This right half of a toy robot's pelvis meets a left half on the seam plane and carries the right leg, whose hip shaft (11 mm, tapering 0.8° a side) lies 12.6 to 21 mm out from the seam, with a 4 mm stop boss 11 mm ahead of it that may swing 15° each way. From hip axis and seam, it also holds a 24 mm long, 4 mm steel pin (3.6 at its tip) 12 mm behind, whose link needs the space from 23.1 to 29.3 mm out, and half of an upright spindle, 5 mm across at 20.1 to 22 mm above and 4 mm at 9.8 to 12.4 below; torso and thigh leave 17.4 mm outward down to 10 below (then less with the leg upright, 12.5 at 15.5 below), except where the shaft and the pin enter, 16.3 behind and 20.3 ahead from 2.7 to 13.9 above, then a neck opening 12.2 outward, 12.2 behind and 16.2 ahead. The thigh takes the bearing in a recess 14.4 mm across, up to 21 out; a crank on the shaft's inner end, 10 to 12.6 out, points up and swings with it, reaching 11.3 mm from the axis, and an arm of the spindle meets it 8 above the axis. The torso's belt screw runs along the seam 11.3 mm above the axis, in a tube of up to 7.1 mm from behind and a boss of up to 4.7 mm from ahead, which has a 4 mm web on top from 16.3 ahead. Two motor leads, 0.8 mm each, pass the neck's top 5.9 mm ahead and 3.2 out. The left half's two bosses, 4.2 mm across, enter 1.2 mm past the seam for 2.2 mm tapping screws: one 12 ahead and 18.2 above the axis, one 7.5 ahead and 8.5 below. A child may push the foot sideways with 20 N, 137 mm below the axis; 200,000 a year.

The hip bearing governs. 20 N × 137 mm = 2.74 N·m tries to tilt the shaft in it. Over a length of 8.2 mm the pressure at the edges is 6 × 2740 / (11 × 8.2²) = 22 MPa, which ABS bears. A shorter bearing loses with the square of its length.

The half is injection moulded with 1.6 mm walls. The bearing is a 14.2 mm boss, tied to the walls by five ribs 1.2 mm thick. Its bore has 0.2 mm of play and tapers like the shaft, so it draws without losing contact.

The steel pin sits in a post 6.3 mm across, in a blind hole that tapers with it and gives it a floor to be pressed against. A curved slot, 4.2 mm wide, stops the leg at 15° each way. Half bores of 5.2 and 4.2 mm trap the spindle when the halves close. Two screw wells open on this side, and the neck on top keys the pelvis in the torso.

The model, in CadQuery:

```python
"""Right pelvis half. x runs outward from the seam, y ahead and z up from the floor: the hip axis lies at y = 0, z = 140."""

import math
import cadquery as cq

WALL = 1.6
DRAFT, RIB_DRAFT = 1.5, 0.7
SHUT_OFF = 3.5                               # the lean of a window's edge, along which the core shuts on the cavity
CORNER_R = WALL / 2
PLAY = 0.25                                  # running clearance between mouldings
CLOSE = 0.2                                  # the same in the stride linkage, where play lets the body sway
HIP_Z = 140
STRIDE = 15                                  # hip swing each way
LINK_X, LINK_Y, LINK_W = 26.3, -12, 6
PELVIS = [(125.3, -4, 8, 5.5, 5.5, 3, 3, 2, 2), (127, -9, 13, 9.5, 9.5, 5, 5, 4, 4), (132, -13.5, 17.5, 16.3, 16.3, 6, 8, 6, 8),
          (139, -15.7, 19.7, 17.2, 17.2, 3, 5, 3.5, 7), (146, -16, 20, 17.2, 17.2, 2.5, 4, 3, 6), (153.8, -16, 20, 17.2, 17.2, 2.5, 4, 3, 6)]
BADGE_HIGH = 1
SCREW_D = 2.2                                # tapping screws of the shells
WELL = 4.7
SPIGOT, FLOOR = 1.2, 1.4                     # a boss enters its mate so far; the floor under a screw's head
BELT_SCREW = (0, 151.3, 13)
PELVIS_SCREWS = [(12, 158.2, 9.5), (7.5, 131.5, 11)]
ABS_PRESS = 0.02
LEAD = 0.3                                   # lead-in chamfer
HIP_D = 11
HIP_BOSS_D = 14
HIP_BEARING = (12.7, 20.9)
HIP_DRAFT = 0.8                              # shaft and bore taper alike
STOP_R, STOP_D = 11, 4                       # the thigh's stop boss, ahead of the hip
LINK_PIN_D = 4
LINK_POST_D = 6.3
HIP_PIN_L = 24
HIP_PIN_TIP, HIP_PIN_TAPER = 3.6, (2.8, 17.6)  # the hip's pin tapers with the draft of its deep hole, to a knurled tip: across; from, to
HIP_PIN_X = LINK_X + LINK_W / 2 - HIP_PIN_L
PELVIS_TOP, SPINDLE_D, SPINDLE_FOOT, FOOT_PIN_D = 162, 5, 127.6, 4
CROTCH = [(4, 120), (16, 120), (16, 132), (4, 126.5)]  # fills the pelvis's floor to its wall
PELVIS_NECK = (-12, 16, 12)                  # back, front, half width


def tan(degrees):
    return math.tan(math.radians(degrees))


def polar(radius, degrees):
    return radius * math.cos(math.radians(degrees)), radius * math.sin(math.radians(degrees))


def oblong(a0, a1, b0, b1, blend=0):
    return [(a0, b0, blend), (a1, b0, blend), (a1, b1, blend), (a0, b1, blend)]


def ring_of(points):
    return zip([points[-1], *points], points, [*points[1:], points[0]])


def inset(points, by):
    """The outline moved inward."""
    way = math.copysign(1, sum(p[0] * q[1] - q[0] * p[1] for _, p, q in ring_of(points)))
    out = []
    for o, p, q in ring_of(points):
        d = cq.Vector(p[0] - o[0], p[1] - o[1], 0).normalized()
        e = cq.Vector(q[0] - p[0], q[1] - p[1], 0).normalized()
        move = cq.Vector(0, 0, 1).cross(d + e) * (way * by / (1 + d.dot(e)))
        out.append((p[0] + move.x, p[1] + move.y, p[2] and max(p[2] - move.dot(e), 0.3 * p[2])))
    return out


def blended(points, least=1.4):
    """The outline with its tight corners eased, so that a fillet can run round them."""
    return [(a, b, max(blend, least)) for a, b, blend in points]


def outline(points, h):
    """Straight sides with blended corners, drawn in y and z at x = h."""
    corners = []
    for o, p, q in ring_of(points):
        before, c, after = (cq.Vector(h, n[0], n[1]) for n in (o, p, q))
        start, end = (c + (n - c) * min(p[2] / (n - c).Length, 0.47) for n in (before, after))
        corners.append((start, c, end))
    edges = []
    for (_, corner, following), p in zip(ring_of(corners), points):
        if p[2]:
            edges.append(cq.Edge.makeBezier(list(corner)))
        edges.append(cq.Edge.makeLine(corner[2], following[0]))
    return cq.Wire.assembleEdges(edges)


def stepped(points, levels):
    """The outline drawn through levels of (height, inset)."""
    return cq.Solid.makeLoft([outline(inset(points, by), h) for h, by in levels], True)


def prism(points, h0, h1, draft=DRAFT, true_at=None):
    """The outline drawn from h0 to h1, narrowing by the draft. It has its given size at true_at, or at h0."""
    true_at = h0 if true_at is None else true_at
    return stepped(points, [(h, (h - true_at) * tan(draft) * math.copysign(1, h1 - h0)) for h in (h0, h1)])


def peg(a, b, h0, h1, d, draft=RIB_DRAFT):
    """A round boss or hole along x, d across at h0 and narrowing toward h1."""
    way, length = math.copysign(1, h1 - h0), abs(h1 - h0)
    place = cq.Location(cq.Plane(origin=(h0, a, b), xDir=(0, -0.6, 0.8 * way), normal=(way, 0, 0)))
    if not draft:
        return cq.Solid.makeCylinder(d / 2, length).moved(place)
    return cq.Solid.makeCone(d / 2, d / 2 - length * tan(draft), length).moved(place)


def mouth(a, b, h, d, inward=1):
    """The cutter for the lead-in of a hole that opens at h."""
    return peg(a, b, h - LEAD * inward, h + (LEAD + 0.1) * inward, d + 4 * LEAD, 45)


def rod(start, end, d):
    way = cq.Vector(*end) - cq.Vector(*start)
    return cq.Solid.makeCylinder(d / 2, way.Length, cq.Vector(*start), way)


def group(shapes):
    return cq.Workplane("XY").newObject(shapes)


def curve(controls):
    """The even cubic B-spline with these control points."""
    spans = len(controls) - 3
    knots = [0] * 3 + [k / spans for k in range(spans + 1)] + [1] * 3

    def point(j):
        k, t = min(j, len(controls) - 1), knots[j]
        d = controls[k - 3:k + 1]
        for r in (1, 2, 3):
            for i in range(3, r - 1, -1):
                low, high = knots[i + k - 3], knots[i + 1 + k - r]
                share = (t - low) / (high - low)
                d[i] = d[i - 1] * (1 - share) + d[i] * share
        return d[3]

    tangents = [(controls[1] - controls[0]) * (3 * spans), (controls[-1] - controls[-2]) * (3 * spans)]
    return cq.Edge.makeSpline([point(j) for j in range(3, spans + 4)], tangents=tangents, parameters=knots[3:spans + 4], scale=False)


def even(rows, count):
    """Rows at even steps, on curves that pass through the given ones and never overshoot them."""
    steps = [math.hypot(b[0] - a[0], max(abs(v - u) for u, v in zip(a[1:5], b[1:5]))) for a, b in zip(rows, rows[1:])]
    rates = [[(v - u) / h for u, v in zip(a, b)] for a, b, h in zip(rows, rows[1:], steps)]
    slopes = [rates[0], *([2 * p * q / (p + q) if p * q > 0 else 0 for p, q in zip(a, b)] for a, b in zip(rates, rates[1:])), rates[-1]]
    out = []
    for i in range(count):
        s, k = i * sum(steps) / (count - 1), 0
        while k < len(steps) - 1 and s > steps[k]:
            s, k = s - steps[k], k + 1
        t, h = s / steps[k], steps[k]
        out.append([(1 + 2 * t) * (1 - t) ** 2 * a + t * (1 - t) ** 2 * h * p + t * t * (3 - 2 * t) * b + t * t * (t - 1) * h * q
                    for a, b, p, q in zip(rows[k], rows[k + 1], slopes[k], slopes[k + 1])])
    return out


def body(rows, wall=0.0, soft=(0.2, 0.2), under=1.0):
    """Half of a limb, lofted through bevelled sections and reaching 'under' past its parting. With wall: the room inside, or a relief if negative."""
    def moved(k):
        row, before, after = rows[k], rows[max(k - 1, 0)], rows[min(k + 1, len(rows) - 1)]
        thick = [wall * min(math.hypot(1, (after[i] - before[i]) / (after[0] - before[0])), 2.2) for i in range(1, 5)]
        b = row[0] + wall * ((k == 0) - (k == len(rows) - 1))
        return (b, row[1] + thick[0], row[2] - thick[1], row[3] - thick[2], row[4] - thick[3], *(max(c - 0.55 * wall, 0.4 * c) for c in row[5:]))

    def section(b, a0, a1, h0, h1, c0, c1, d0, d1):
        lean, tilt = tan(2), tan(DRAFT) * (1 - 2 * (b - laid[0][0]) / (laid[-1][0] - laid[0][0]))
        corners = [cq.Vector(*p) for p in ((a0 - under * lean, -under), (a0 + (h0 - d0) * lean, h0 - d0), (a0 + c0 + h0 * lean, h0),
                                           (a1 - c1 - h1 * lean, h1), (a1 - (h1 - d1) * lean, h1 - d1), (a1 + under * lean, -under))]
        blends = [0, soft[0] * (c0 + d0), soft[0] * (c0 + d0), soft[1] * (c1 + d1), soft[1] * (c1 + d1), 0]
        controls = [corners[0]]
        for k in range(5):
            p, q = corners[k], corners[k + 1]
            shares = [0.42 * math.tanh(blends[i] / (q - p).Length / 0.42) for i in (k, k + 1)]
            controls += [p + (q - p) * t for t in (shares[0] or 0.3, 1 - (shares[1] or 0.3))] + [q]
        points = [cq.Vector(c.y, c.x, b + tilt * c.y) for c in controls]
        return cq.Wire.assembleEdges([curve(points), cq.Edge.makeLine(points[-1], points[0])])

    laid = [moved(k) for k in range(len(rows))]
    return cq.Solid.makeLoft([section(*row) for row in even(laid, 2 * len(rows))])


def slot(a, b, length, width, slant=0):
    """The outline of a slot with round ends."""
    (c, s), l, w = polar(1, slant), length / 2, width / 2
    return [(a + u * c - v * s, b + u * s + v * c, w) for u, v in ((-l, -w), (l, -w), (l, w), (-l, w))]


def tubes(places):
    """The tubes round screw wells."""
    return [peg(a, b, -6, 34, WELL + 2.1, -RIB_DRAFT) for a, b, *_ in places]


def wells(places, d, meet=SPIGOT, floor=FLOOR):
    """What a tube is bored with: the socket for the other half's boss, the screw's clearance, and its well."""
    return [hole for a, b, *_ in places for hole in (peg(a, b, meet, -3, 2 * d + 0.1, -RIB_DRAFT), mouth(a, b, meet - SPIGOT, 2 * d + 0.1),
                                                     peg(a, b, meet - 1, meet + floor + 1, d + 0.2, 0), peg(a, b, meet + floor, 40, WELL, -0.6))]


def pelvis_form(wall=0.0):
    return body(PELVIS, wall, soft=(0.3, 0.3), under=1 + wall / 2)


def pelvis_neck():
    back, front, half = PELVIS_NECK
    return prism(oblong(back, front, 148, PELVIS_TOP, 1), -0.6, half, 1, true_at=0)


def pelvis_ports():
    """The half holes in the pelvis's seam: the belt screw's tube and boss, the spindle, and the wires."""
    z = BELT_SCREW[1]
    return [rod((0, -20, z), (0, -5, z), 7.3), rod((0, 5, z), (0, 24, z), 4.9),
            prism(oblong(PELVIS_NECK[1] + 0.1, 24, z, 156), -2, 2.5, 0),
            rod((0, 0, 158), (0, 0, 164), SPINDLE_D + CLOSE), prism(oblong(4.2, 7.6, 159, 164), -2, 5, SHUT_OFF, true_at=2)]


def stop_slot():
    """The curved slot in which the thigh's boss swings."""
    inner, outer = STOP_R - (STOP_D + CLOSE) / 2, STOP_R + (STOP_D + CLOSE) / 2
    return (
        cq.Workplane("YZ", origin=(13.5, 0, HIP_Z))
        .moveTo(*polar(outer, -STRIDE))
        .threePointArc((outer, 0), polar(outer, STRIDE))
        .tangentArcPoint(polar(inner, STRIDE), relative=False)
        .threePointArc((inner, 0), polar(inner, -STRIDE))
        .tangentArcPoint(polar(outer, -STRIDE), relative=False)
        .close()
        .extrude(6)
    )


def pin_hole():
    """The hole of the hip's link pin."""
    tip, r = HIP_PIN_TIP / 2 - ABS_PRESS, LINK_PIN_D / 2 - ABS_PRESS
    return (
        cq.Workplane("XY", origin=(HIP_PIN_X, LINK_Y, HIP_Z))
        .polyline([(0, 0), (0, tip), (HIP_PIN_TAPER[0], tip), (HIP_PIN_TAPER[1], r), (HIP_PIN_L, r), (HIP_PIN_L, 0)])
        .close()
        .revolve(360, (0, 0, 0), (1, 0, 0))
    )


def pelvis_room():
    back, front, half = PELVIS_NECK
    neck = prism(blended(inset(oblong(back, front, 148, PELVIS_TOP), WALL), 1.75 * CORNER_R), -0.6 - WALL, half - WALL, 1, true_at=0)
    return (
        cq.Workplane(obj=pelvis_form(WALL))
        .faces(">Z").edges().fillet(0.5)  # as much as the bevels take
        .union(cq.Workplane(obj=neck).faces(">X").edges().fillet(CORNER_R))
    )


def corner_post(r):
    """Joins the upper screw's boss to the corner of the pelvis's neck."""
    y, z, _ = PELVIS_SCREWS[0]
    return prism(oblong(y - r, y + 8, z - r, z + 8, 0.8 * r), -5, 14, -RIB_DRAFT)


def make_right_pelvis():
    (inner, outer), link_seat = HIP_BEARING, LINK_X - LINK_W / 2 - PLAY
    gussets = [prism(slot(polar(13, turn)[0], HIP_Z + polar(13, turn)[1], 15, 1.2, turn), inner + 0.3, 20, -0.6) for turn in (48, 90, 132, 180, 228)]  # from the hip's bearing to the walls
    crotch = cq.Workplane("XZ", origin=(0, 11, 0)).polyline(CROTCH).close().extrude(19)
    behind = cq.Workplane("YZ", origin=(0, 0, HIP_Z)).rect(200, 200).extrude(-100)
    hip_boss = cq.Workplane(obj=peg(0, HIP_Z, 13, outer, HIP_BOSS_D + 0.2, HIP_DRAFT)).faces(">X").edges().chamfer(LEAD)

    room = (
        pelvis_room()
        .cut(group([peg(0, HIP_Z, inner, 20, HIP_BOSS_D + 0.2, -1), *gussets, peg(LINK_Y, HIP_Z, HIP_PIN_X - 1.2, 20, LINK_POST_D + 0.1, -0.6)]))
        .cut(group([prism(oblong(-3.5, 3.5, 120, 129.8), -4, 20, -0.6), crotch.val(), *tubes(PELVIS_SCREWS[1:]), corner_post(3.4)]))
    )

    half = cq.Workplane(obj=pelvis_form())
    relief = pelvis_form(-BADGE_HIGH)
    for span in ((-26, -3), (7, 30)):
        badge = stepped(oblong(*span, 120, 139.6), [(-0.4, 0), (4.6, 0.1), (6.8, 3)])
        half = half.union(cq.Workplane(obj=badge).intersect(relief))

    return (
        half
        .union(group([pelvis_neck(), peg(LINK_Y, HIP_Z, 8, link_seat, LINK_POST_D, 0.6), hip_boss.val()]))
        .cut(room)
        .cut(behind)
        .cut(group([*pelvis_ports(), rod((0, 0, SPINDLE_FOOT - 0.2), (0, 0, 131), FOOT_PIN_D + CLOSE), stop_slot().val(), *wells(PELVIS_SCREWS, SCREW_D)]))
        .cut(group([peg(0, HIP_Z, inner - 0.1, outer + 0.1, HIP_D + CLOSE, -HIP_DRAFT), mouth(0, HIP_Z, outer + 0.1, HIP_D + CLOSE + 0.25, -1)]))
        .cut(group([pin_hole().val(), mouth(LINK_Y, HIP_Z, link_seat + 0.1, LINK_PIN_D, -1)]))
    )


result = make_right_pelvis()
```
